One side wall of the base under an inflatable arm. It holds the housing at a slope and bolts it to a stand. Datum: the point where the arm's axis meets the top of the deck, 180 mm above the stand.

- The deck falls 15 degrees toward the front. Along it, the housing reaches from 112 mm in front of the datum to 422 mm behind it, and is 134 mm deep.
- Six M4 screws go into the deck's edge, 4 mm below its top, every 100 mm from 95 mm in front.
- Six more hold two guide bars: 139 mm below the deck's top at 93, 243 and 393 mm behind the datum; and 120.5 mm below it at 75 mm in front, 75 and 225 mm behind.
- Two M10 bolts, reachable from outside the housing; 75 mm of stand is free there.
- Load: half of 110 N m tipping forward and half of 27 kg.
- 20 a year.

The wall must give a sloping housing a level footing. One sheet does both: its upper outline follows the slope, and its lower edge is folded outward into a foot. That saves a separate bracket and its screws.

The sheet is 5052-H32, 4 mm thick, which folds well at an inner radius of 5 mm. The foot is 40 mm wide, with two 11 mm holes 446 mm apart. Tipping puts 55 / 0.446 = 123 N on a bolt. Acting 24 mm out from the wall's middle, on some 50 mm of foot, that bends it with about 22 MPa, a small part of what the sheet bears.

The wall stands 3 mm proud of the deck. Twelve 4.5 mm holes take the M4 screws. A three-cornered window under the housing, with 8 mm corners, saves about 0.2 kg.

Laser cutting makes outline, window and holes in one pass. The open edges are then milled with a 0.3 mm break, which isn't drawn, so that they don't cut hands and the coating holds on them. One fold and powder coating finish the part.

CAD program (CadQuery, mm):

```python
"""Far side. The origin lies on the stand, 180 mm below the datum and 150 mm to its side, at the wall's inner face: x points to the front, y up, and the foot reaches outward along -z."""

import math
import cadquery as cq

LEAN = 15  # of the root, forward from upright
DECK_HEIGHT = 180  # on the root's axis
FRONT = 110
REAR = -420
DEPTH = 134
PLATE, SIDE_T, PANEL_T = 8, 4, 2
FOOT_W, FOOT_BEND, FOOT_HOLE, FOOT_INSET = 40, 5, 11, 35  # for M10 bolts
SIDE_SCREWS = range(FRONT - 15, REAR, -100)
SIDE_LIP = 3  # the sides stand proud of deck and floor
EDGE_ROWS = (-PLATE / 2, PLATE / 2 - DEPTH)
RUNNER, RUNNER_L, RUNNER_HOLES = 10, 350, (-150, 0, 150)
RUNNERS = ((REAR + 2 + RUNNER_L / 2, -DEPTH - RUNNER / 2), (FRONT - 10 - RUNNER_L / 2, PLATE - DEPTH + 0.5 + RUNNER / 2))  # on each side one under the floor, and one over it against tipping
CLEAR = {4: 4.5, 5: 5.5, 8: 9}


def sin(angle):
    return math.sin(math.radians(angle))


def cos(angle):
    return math.cos(math.radians(angle))


RUNNER_SCREWS = [(x + along, z) for x, z in RUNNERS for along in RUNNER_HOLES]


def leaning(x, z):
    """A place on the housing, as distance forward and height over the bench."""
    return x * cos(LEAN) + z * sin(LEAN), DECK_HEIGHT - x * sin(LEAN) + z * cos(LEAN)


SIDE_CORNERS = [leaning(FRONT + PANEL_T, -DEPTH - SIDE_LIP), leaning(FRONT + PANEL_T, SIDE_LIP), leaning(REAR - PANEL_T, SIDE_LIP), leaning(REAR - PANEL_T, -DEPTH - SIDE_LIP)]
SIDE_HOLES = [leaning(x, EDGE_ROWS[0]) for x in SIDE_SCREWS] + [leaning(*at) for at in RUNNER_SCREWS]
TOE, HEEL = SIDE_CORNERS[0][0], SIDE_CORNERS[-1][0]
FOOT_BOLTS = (TOE - FOOT_INSET, HEEL + FOOT_INSET)
FOOT_BOLT_OUT = 26
WINDOW_RIM, WINDOW_ROUND, SIDE_ROUND = 30, 8, 3


def make_window():
    """The window under the housing."""
    (x, z), sill = leaning(REAR + WINDOW_RIM, -DEPTH - WINDOW_RIM / 2), WINDOW_RIM
    return (
        cq.Workplane("XY")
        .polyline([(x, sill), (x + (z - sill) * cos(LEAN) / sin(LEAN), sill), (x, z)])
        .close()
        .extrude(-SIDE_T)
        .edges("|Z")
        .fillet(WINDOW_ROUND)
    )


def make_side(low):
    """The side's flat plate from height low up, with its screw holes and the window under the housing."""
    return (
        cq.Workplane("XY")
        .polyline([(TOE, low), *SIDE_CORNERS, (HEEL, low)])
        .close()
        .extrude(-SIDE_T)
        .edges(">X or >Y")
        .fillet(SIDE_ROUND)
        .cut(make_window())
        .pushPoints(SIDE_HOLES)
        .hole(CLEAR[4])
    )


def make_foot(knee):
    """The bend and the foot, drawn in section and run from heel to toe."""
    outer = knee - knee * cos(45)
    inner = knee - FOOT_BEND * cos(45)
    return (
        cq.Workplane("YZ", origin=(HEEL, 0, 0))
        .moveTo(knee, 0)
        .threePointArc((outer, -outer), (0, -knee))
        .lineTo(0, -FOOT_W)
        .lineTo(SIDE_T, -FOOT_W)
        .lineTo(SIDE_T, -knee)
        .threePointArc((inner, -inner), (knee, -SIDE_T))
        .close()
        .extrude(TOE - HEEL)
    )


knee = FOOT_BEND + SIDE_T

result = (
    make_side(knee)
    .union(make_foot(knee))
    .copyWorkplane(cq.Workplane("XZ"))
    .pushPoints([(x, -FOOT_BOLT_OUT) for x in FOOT_BOLTS])
    .hole(FOOT_HOLE, SIDE_T)
)
```
